Customers connect their gas lines to three bulkhead fittings on a dryer's port plate, and must be able to tighten them with one spanner from outside, up to 20 N m, without the fitting turning in its hole. Each fitting has a hexagon 19 mm across flats that stands at least 5 mm off the plate, and from its axis an M4 thread in the plate lies 24 mm away, square to one of the flats, while the plate's nearest edge is 18 mm away. Three go into each machine, 120 a year, and the exhaust fittings run cold and wet.

This is a spanner that stays in place: a flat ring round the hexagon, with an arm to one screw. The hexagonal opening is 19.3 mm across flats. The fitting drops in easily, yet turns only about 1.6 degrees before its corners bear.

At 20 N m the screw, 24 mm out, holds 20 / 0.024 = 833 N. The 12 mm wide arm leaves the ring about 9 mm short of the screw and bends there with 833 x 9.2 / 72 mm³ = 106 MPa, about half the yield of 304. The thickness of 3 mm also stays below the top of a 5 mm hexagon, so the full thickness bears on the flats.

The ring is 32 mm across. That leaves nearly 5 mm of steel outside the hexagon's corners and keeps the ring within the plate's edge.

Everything lies in one plane, so the part is only cut by laser, tumbled and passivated. Stainless steel needs no coating, which the hexagon would scrape off.

The model, in build123d:

```python
"""Bulkhead retainer. Takes the place of a back-up spanner: it keeps a bulkhead from turning in the port plate."""

from build123d import *

UP = (0, 0, 1)
ORIGIN = (0, 0, 0)


def at(origin, z=UP, x=None):
    """The place of a piece whose own z and x point along z and x."""
    return Location(Plane(origin, x_dir=x, z_dir=z))


CLEAR = {3: 3.4, 4: 4.5, 6: 6.6}
BULKHEAD_FLATS = 19
RETAINER_T, RETAINER_D, RETAINER_ARM, RETAINER_EYE, RETAINER_PLAY = 3, 32, 24, 12, 0.3


def rod(d, length, start=ORIGIN, along=UP, mode=Mode.ADD):
    with Locations(at(start, along)):
        Cylinder(d / 2, length, align=(Align.CENTER, Align.CENTER, Align.MIN), mode=mode)


def bore(d, depth, start=ORIGIN, along=UP):
    rod(d, depth, start, along, Mode.SUBTRACT)


def hexagon(flats, length, start=ORIGIN, along=UP, mode=Mode.ADD):
    with BuildSketch(Plane(start, z_dir=along)) as outline:
        RegularPolygon(flats / 2, 6, major_radius=False)
    extrude(outline.sketch, length, mode=mode)


with BuildPart() as part:
    with BuildSketch():
        Circle(RETAINER_D / 2)
        with Locations((0, RETAINER_ARM / 2)):
            SlotCenterToCenter(RETAINER_ARM, RETAINER_EYE, rotation=90)
    extrude(amount=RETAINER_T)
    hexagon(BULKHEAD_FLATS + RETAINER_PLAY, RETAINER_T, mode=Mode.SUBTRACT)
    bore(CLEAR[4], RETAINER_T, (0, RETAINER_ARM, 0))

result = part.part
```
